The hood over a roller brush is only 2 mm sheet, yet it hangs from two arms that are screwed to its inner wall. Behind each arm we need something inside the hood that takes the arm's screws and passes their load to the nearest rib.

Datum: the wall's lower edge (u upward) and the rib's row of holes (v along the brush, away from the rib).
- **Arm screws:** M5 from outside at u = 10 and 36, v = 30.5 and 62.5. Arm, wall and packing are 9 mm thick together.
- **Rib:** its 2 mm flange lies on the wall, with 4.1 mm holes at u = 16 and 83, v = 0. Its bend begins at v = -10.
- **Room:** the wall bends at u = 99; the bristles are 20 mm from this part's seat.

Lifting the robot by the hood on a 25 degree slope puts 17 N m on one arm, in the plane across the brush. Wet. 240 a year, for both ends of the hood.

A flat plate does this: 90 × 81 × 10 mm, laser-cut from 6061-T6. It runs from v = -8, short of the rib's bend, to 73, just past the last arm screws. It starts 1 mm above the wall's edge and stops 8 mm short of the fold.

Ten millimetres gives the M5 threads twice their diameter in aluminium and leaves 10 mm to the bristles. The arm's 17 N m acts on two pairs of screws 26 mm apart: 17 / 0.026 / 2 = 327 N per screw. It leaves through two M4 screws in the rib's row, 67 mm apart, with about 254 N each.

All six holes are tapped right through. The plate can then be turned over to serve the other end of the hood, so one part covers both hands. The corners have a 4 mm radius.

The model, in OpenSCAD:

```openscad
// Backing plate. Takes the arm's screws, and leads their moment into the seam rib.

$fn = 96;

TRACK_MID = 400;  // from the robot's middle to the belt's
PLATE_T = 10;
PLATE_GAP = 108;
INNER_FACE = TRACK_MID - PLATE_GAP / 2 - PLATE_T;
BRUSH_D = 160;
PIVOT_HEIGHT = 45;
HOOD_SEAM = 337;
HOOD_START = [-104, -50];
FACETS = [99, 82, 107, 74];
RIVET_BACK = 14;
RIVET_IN = 16;
PAD_T = 10;
BUSH_FLANGE = [20, 1];
SIDE_PLAY = 0.5;
ARM_FACE = INNER_FACE + PLATE_T + PAD_T + SIDE_PLAY + BUSH_FLANGE[1];
ARM_SCREWS = [[-5, 21], [24, 56]];
BACKING = [-8, 73];  // the plate behind each arm, from the seam rib's row of holes: start, end
BACKING_FOOT = 1;  // above the hood's lower edge
BACKING_H = 90;
PIVOT_Y = PIVOT_HEIGHT - BRUSH_D / 2;
SEAM_ROW = HOOD_SEAM + RIVET_BACK;
RIVET_HOLES = [for (s = [RIVET_IN, FACETS[0] - RIVET_IN]) [s, 0]];
ARM_HOLES = [
    for (y = ARM_SCREWS[0], z = ARM_SCREWS[1])
        [PIVOT_Y + y - HOOD_START[1], ARM_FACE + z - SEAM_ROW]
];
BACKING_HOLES = [[4, RIVET_HOLES], [5, ARM_HOLES]];  // diameter, places
CORNER_R = 4;
eps = 0.01;

// x runs up the hood's inner wall, y along the brush.
module backing_blank(start = BACKING[0]) {
    translate([BACKING_FOOT, start])
        offset(r = CORNER_R)
            offset(delta = -CORNER_R)
                square([BACKING_H, BACKING[1] - start]);
}

difference() {
    linear_extrude(PLATE_T)
        backing_blank();
    for (holes = BACKING_HOLES, place = holes[1])
        translate([place[0], place[1], -eps])
            cylinder(d = holes[0], h = PLATE_T + 2 * eps);
}
```
